The rover's wheels are springy: sixteen steel hoops stand round a hub, and a rubber tread goes over them. Between hoops and tread we need a continuous rim that ties the hoops together and gives the tread a surface to bond to.

Each hoop offers two tabs, 6.5 degrees either side of its centre line, with holes for 3 mm rivets. The hoops are 22.5 degrees apart. The tabs' outer faces touch a circle of 240.5 mm radius, and the tread's bore is 241 mm in radius. The tread leaves a flat land 34 mm wide, with a groove 8 mm wide and 2 mm deep round its middle for the rivet heads.

A wheel carries 240 N, and 490 N on a hard knock. It flattens by about 12 mm at every turn, and a side slope adds 120 N sideways. Grass and grit are normal. Four wheels, one vehicle.

It has to bend at every turn of the wheel, so it should be thin and springy. I use 301 stainless spring strip, 0.5 mm thick, which just fills the space between tabs and tread. Wrapping flat strip of that thickness to this radius strains it by 0.25 / 240.75, about 200 MPa, so it can be sprung open over the hoops without harm.

The width is 32 mm, inside the tread's land. It is cut flat, rolled to an open ring, then drilled in an indexing jig, so that all 32 holes of 3.1 mm match the hoops.

I leave the ring unwelded, because a weld would soften the strip where it flexes. The ends butt with a 1 mm gap over the middle of one hoop. That hoop's two tabs hold them, each rivet about 27 mm from its end.

CAD program (CadQuery, mm):

```python
"""Rim band. It has no weld: its ends butt on +x, over a hoop whose two tabs join them."""

import cadquery as cq

BAND_R, BAND_W, BAND_T, BAND_GAP = 241, 32, 0.5, 1  # rim band under the tread
HOOPS = 16
TAB_ANGLE = 6.5
TAB_HOLE = 3.1

band = (
    cq.Workplane("XY")
    .circle(BAND_R)
    .circle(BAND_R - BAND_T)
    .extrude(BAND_W / 2, both=True)
    .cut(cq.Workplane("XY").box(4, BAND_GAP, BAND_W).translate((BAND_R, 0, 0)))
)

hole = cq.Workplane("YZ").circle(TAB_HOLE / 2).extrude(2, both=True).val()
for s in (-1, 1):
    band = band.cut(
        cq.Workplane("XY")
        .polarArray(BAND_R, s * TAB_ANGLE, 360, HOOPS)
        .eachpoint(lambda loc: hole.moved(loc))
    )

result = band
```
